This part insulates the upper half of a hot-water tank inside its housing and keeps it centred. It is lowered over the tank last, just before the lid. 50,000 a year.

Heights are from the joint with the lower foam; the rest from the housing's centre.
- Tank: 206 mm across, axis 9 mm back; dome radius 160, knuckle 39, top at 113 mm.
- Housing inside: 229 × 239 mm, corner radius 44.5.
- Lid: inner face at 119.5 mm. Its skirt and screws reach 13 mm in from the housing's outer face and 15.5 mm down.
- Pipes: 21.3 mm, at ±50 and 40 back, on tilted pads 46 mm across; 28 mm grommets under the lid.
- Rear bracket: 25 mm high, centred at 40 mm; 1.5 mm thick against the housing, with legs to the tank between 50 and 66 mm each side and bolt ends at ±40, standing 5.6 mm in from the housing.
- 65 °C; near live wiring; light.

It carries no weight, so the lightest insulation serves: flame-retardant bead foam, moulded to shape. Foaming in place would glue the tank to its housing.

The outside follows the housing with 0.3 mm of play, and the inside follows the tank. Both have 1° of draft. The wall is about 10 mm at the sides, but only 4.7 mm at the rear, where the tank sits close and the bracket needs its space.

The top 20 mm steps in to 15 mm from the housing's outer face, which clears the lid's skirt and the screw tips.

Because the foam comes down over a bracket already in place, its two slots are open at the joint. They are 38 mm wide and run 53.5 mm up, 1 mm past the bracket.

Round each pipe a tapered hole clears the grommet, and a wider one below it, 51 mm narrowing to 50 mm, clears the tilted pad.

CAD program (FreeCAD, mm):

```python
"""Upper foam."""

import FreeCAD as App
import Part
from FreeCAD import Vector
from math import asin, cos, radians, sin, sqrt, tan

WIDTH, DEPTH, HEIGHT, CORNER = 230, 240, 322, 45
WALL = 2.5
FOOT_H = 4
SLEEVE_T = 0.46
TOP_Z = FOOT_H + HEIGHT
HANGER_ZS = (244, 112)
PORT_X = 50
PORT_Y = 40
GROMMET_D = 28
TANK_D = 206
TANK_Y = 9
CROWN_R = 160
KNUCKLE_R = 39
CROWN_Z = 317
PORT_FLAT = 50
BRACKET_T, BRACKET_H, BRACKET_WEB, BRACKET_FOOT, BRACKET_LEAN = 1.52, 25, 104, 16, 35
BRACKET_LEG = DEPTH / 2 - SLEEVE_T - TANK_Y - BRACKET_T / 2 - ((TANK_D + BRACKET_T) / 2 - BRACKET_WEB / 2 * sin(radians(BRACKET_LEAN))) / cos(radians(BRACKET_LEAN))
SPLIT_Z = 204
FOAM_DRAFT = 1
FOAM_STEP = 15
FOAM_FOOT = 20
FOAM_PLAY = 0.3
SLOT_X = 51
SLOT_W = 38


def frustum(x, y, top_x, top_y, height):
    """A block centred on the z axis, x by y at the bottom and top_x by top_y at the top."""
    block = Part.makeWedge(
        -x / 2, 0, -y / 2, -top_y / 2, -top_x / 2,
        x / 2, height, y / 2, top_y / 2, top_x / 2,
    )
    return block.rotated(Vector(0, 0, 0), Vector(1, 0, 0), 90)


def plan(inset, height, trim=0):
    """The housing's outline, set in from the sleeve's outer face, as a solid with draft."""
    x = WIDTH - 2 * inset
    y = DEPTH - 2 * inset - trim
    r = CORNER - inset
    draft = height * tan(radians(FOAM_DRAFT))
    across = frustum(x, y - 2 * r, x - 2 * draft, y - 2 * r, height)
    along = frustum(x - 2 * r, y, x - 2 * r, y - 2 * draft, height)
    corner = Part.makeCone(r, r - draft, height, Vector(0, 0, 0), Vector(0, 0, 1), 90)
    corners = [
        corner.rotated(Vector(0, 0, 0), Vector(0, 0, 1), angle).translated(
            Vector(sx * (x / 2 - r), sy * (y / 2 - r), 0)
        )
        for angle, sx, sy in ((0, 1, 1), (90, -1, 1), (180, -1, -1), (270, 1, -1))
    ]
    return across.multiFuse([along] + corners).removeSplitter()


def dome(height, flare=0.0):
    """The solid within a torispherical cup. The rim lies on z = 0."""
    r = TANK_D / 2
    centre = height - CROWN_R
    side = centre + sqrt((CROWN_R - KNUCKLE_R) ** 2 - (r - KNUCKLE_R) ** 2)
    angle = asin((r - KNUCKLE_R) / (CROWN_R - KNUCKLE_R))
    mid = (radians(90) - angle) / 2
    base = Vector(0, 0, 0)
    rim = Vector(r + side * tan(radians(flare)), 0, 0)
    shoulder = Vector(r, 0, side)
    knuckle = Vector(r - KNUCKLE_R + KNUCKLE_R * cos(mid), 0, side + KNUCKLE_R * sin(mid))
    join = Vector(CROWN_R * sin(angle), 0, centre + CROWN_R * cos(angle))
    crown = Vector(CROWN_R * sin(angle / 2), 0, centre + CROWN_R * cos(angle / 2))
    apex = Vector(0, 0, centre + CROWN_R)
    profile = Part.Wire([
        Part.LineSegment(base, rim).toShape(),
        Part.LineSegment(rim, shoulder).toShape(),
        Part.Arc(shoulder, knuckle, join).toShape(),
        Part.Arc(join, crown, apex).toShape(),
        Part.LineSegment(apex, base).toShape(),
    ])
    return Part.Face(profile).revolve(Vector(0, 0, 0), Vector(0, 0, 1), 360)


def bracket_slots(z):
    """The ways through the foam for the legs of the bracket at that height."""
    depth = 2 * (BRACKET_LEG + BRACKET_FOOT + 6)
    height = abs(z - SPLIT_Z) + BRACKET_H / 2 + 1
    draft = height * tan(radians(FOAM_DRAFT))
    slot = frustum(SLOT_W, depth, SLOT_W - 2 * draft, depth - 2 * draft, height)
    return [slot.translated(Vector(x, DEPTH / 2, 0)) for x in (-SLOT_X, SLOT_X)]


def foam_shell(height, reach, bracket_z):
    """Joint face on z = 0; the back clears the bracket's web, and a narrower foot, here on top, the lid's skirt and screws."""
    inset = SLEEVE_T + FOAM_PLAY
    foot = plan(FOAM_STEP, FOAM_FOOT).translated(Vector(0, 0, height - FOAM_FOOT))
    body = plan(inset, height - FOAM_FOOT, BRACKET_T).translated(Vector(0, -BRACKET_T / 2, 0))
    body = body.fuse(foot).removeSplitter()
    top = max(body.Faces, key=lambda face: face.CenterOfMass.z)
    body = body.makeFillet(3, top.Edges)
    body = body.cut(dome(reach, flare=FOAM_DRAFT).translated(Vector(0, TANK_Y, 0)))
    for slot in bracket_slots(bracket_z):
        body = body.cut(slot)
    return body


height = TOP_Z - WALL - SPLIT_Z
foam = foam_shell(height, CROWN_Z - SPLIT_Z, HANGER_ZS[0])
grommet = Part.makeCone(GROMMET_D / 2 + 3, GROMMET_D / 2 + 1, height)
port = Part.makeCone(PORT_FLAT / 2 + 2, PORT_FLAT / 2, CROWN_Z - SPLIT_Z)
for x in (-PORT_X, PORT_X):
    foam = foam.cut(grommet.translated(Vector(x, PORT_Y, 0)))
    foam = foam.cut(port.translated(Vector(x, PORT_Y, 0)))

result = foam.removeSplitter()
Part.show(result)
```
